Design the driving gear for the roll axis of a robot's forearm. It sits on a 750 W servo motor whose shaft is 19 mm thick and ends 35 mm from the flange face, with a 6 mm key, an M6 end thread and a 25 mm shoulder 6 mm from that face. The driven gear has 60 teeth of module 1.5 and lies 20 to 34 mm from the flange face, on an axis 78 mm away. Torque peaks at 7 N m at about 3,100 rpm, in both directions and in grease. Play between the gears shows at the gripper, so it must not grow with wear. One per robot, 400 robots a year.

The distance of 78 mm, not the load, sets the size: 2 × 78 / 1.5 − 60 leaves 44 teeth. At their 33 mm pitch radius 7 N m is only 212 N, and the teeth bend with under 30 MPa. Hard flanks are still wanted, since wear would turn into play. The gear is therefore hobbed from 16MnCr5, case-hardened, and ground in its bore.

The toothed rim is 16 mm wide and begins half a millimetre beyond the shaft's end. It covers the 14 mm driven gear fully, with 0.5 and 1.5 mm over at its ends. From there a 36 mm hub runs back to the shaft's shoulder and makes the whole 29.5 mm long. An end screw with a washer then clamps the gear on the shoulder without touching the shaft's end.

The hub keeps 5.7 mm of steel over the keyway.

The model, in CadQuery:

```python
"""J4 pinion, the driving gear of the roll axis. z = 0 is the outer end of its toothed rim, 35.5 mm from the motor's flange face; +z points to the motor."""

import math
import cadquery as cq

# Servo motor's shaft
SHAFT = 19
KEY = 6

# Gear
MODULE = 1.5
TEETH = 44
WIDTH = 16
BACKLASH = 0.08

HUB_D = 36
LENGTH = 29.5
EDGE = 0.5  # chamfer of the outer edges
HUB_EDGE = 0.8  # chamfer in the corner between rim and hub

bore = SHAFT / 2
hub_r = HUB_D / 2
tip_r = MODULE * (TEETH + 2) / 2
keyway_depth = bore + 2.8


def polar(r, angle):
    return r * math.cos(math.radians(angle)), r * math.sin(math.radians(angle))


def tooth_form():
    """Involute teeth of 20 degrees, the first on +x."""
    pitch_r, pressure = MODULE * TEETH / 2, math.radians(20)
    base_r, root_r = pitch_r * math.cos(pressure), pitch_r - 1.25 * MODULE

    def half_angle(r):
        roll = math.acos(min(base_r / r, 1))
        return math.degrees((math.pi * MODULE / 2 - BACKLASH) / (2 * pitch_r) + math.tan(pressure) - pressure - math.tan(roll) + roll)

    radii = (root_r, pitch_r, tip_r + 0.2)
    form = cq.Workplane("XY", origin=(0, 0, -1)).moveTo(*polar(root_r, half_angle(root_r) - 360 / TEETH))
    for k in range(TEETH):
        middle = 360 * k / TEETH
        rising, falling = ([polar(r, middle + side * half_angle(r)) for r in radii] for side in (-1, 1))
        form = (
            form.lineTo(*rising[0])
            .threePointArc(rising[1], rising[2])
            .lineTo(*falling[2])
            .threePointArc(falling[1], falling[0])
        )
    return form.close()


section = [
    (bore + EDGE, 0),
    (tip_r - EDGE, 0),
    (tip_r, EDGE),
    (tip_r, WIDTH - EDGE),
    (tip_r - EDGE, WIDTH),
    (hub_r + HUB_EDGE, WIDTH),
    (hub_r, WIDTH + HUB_EDGE),
    (hub_r, LENGTH - EDGE),
    (hub_r - EDGE, LENGTH),
    (bore + EDGE, LENGTH),
    (bore, LENGTH - EDGE),
    (bore, EDGE),
]

blank = cq.Workplane("XZ").polyline(section).close().revolve(360, (0, 0), (0, 1))
wheel = blank.intersect(tooth_form().extrude(LENGTH + 2))

# DIN 6885 keyway through the hub
keyway = cq.Workplane("XY", origin=(0, 0, -1)).box(keyway_depth, KEY, LENGTH + 2, centered=(False, True, False))

result = wheel.cut(keyway)
```
